Customers of a vending kiosk watch their ice cream being made through a window in its steel door. The pane lies against the door's inside, behind an opening 454 mm square with R22 corners. Twelve 3.5 mm tapping screws pass through it from behind into a trim frame outside. From the window's centre they sit 245 out on each side, at 0 and ±195 along it. People lean on the pane, staff wipe it, and it may be 20 °C warmer or colder than when it was fitted. It must not leave splinters in food. Inside the kiosk, in plain sight of the window, an 8 W germicidal lamp burns while the doors are shut; the pane must keep its UV-C light (254 nm) from the customers' eyes and skin. Yearly need: 300.

Splinters near food rule out plain glass. Clear acrylic, 4 mm thick, is tough enough for leaning hands and is cut by laser with a clean edge, screw holes included. Ordinary clear acrylic also stops the lamp's 254 nm light; a grade sold as UV-transmitting must not be used here. The light it stops slowly yellows the acrylic and makes its inner face brittle, so staff must look for this when they wipe the pane, and one that has yellowed or shows fine cracks must be replaced before it can splinter.

The pane is 514 square, so it laps the opening by 30 all round, and the screws sit 12 from its edge. Acrylic grows more than steel: (70 - 12) x 10⁻⁶ x 313 x 20 = 0.36 mm at the screws farthest from the centre. Holes of 4.5 leave 0.5 round every screw, so the pane can move without cracking at a hole.

The corners are R25. Each also has a slanting slot of 14 x 6, which lies behind the door's sheet.

CAD program (OpenSCAD, mm):

```openscad
// Window pane.

$fn = 96;

BOTH = [-1, 1];
CLEAR_4 = 4.5;  // clearance hole, by screw
PANE_T = 4;
WINDOW_FRAME = 514;
WINDOW_SCREWS = [for (s = BOTH, k = [-195, 0, 195], p = [[k, s * 245], [s * 245, k]]) p];
WINDOW_SLOTS = 472;
WINDOW_SLOT = [14, 6];

function grid(w, h, x = 0, y = 0) =
    [for (s = BOTH, k = BOTH) [x + s * w / 2, y + k * h / 2]];

module holes(d, points) {
    for (p = points)
        translate(p)
            circle(d = d);
}

module rounded(w, h, r) {
    offset(r = r)
        square([w - 2 * r, h - 2 * r], center = true);
}

module slot(size) {
    hull()
        for (s = BOTH)
            translate([s * (size[0] - size[1]) / 2, 0])
                circle(d = size[1]);
}

module pane() {
    linear_extrude(PANE_T)
        difference() {
            rounded(WINDOW_FRAME, WINDOW_FRAME, 25);
            holes(CLEAR_4, WINDOW_SCREWS);
            for (p = grid(WINDOW_SLOTS, WINDOW_SLOTS))
                translate(p)
                    rotate(-45 * sign(p[0] * p[1]))
                        slot(WINDOW_SLOT);
        }
}

pane();
```
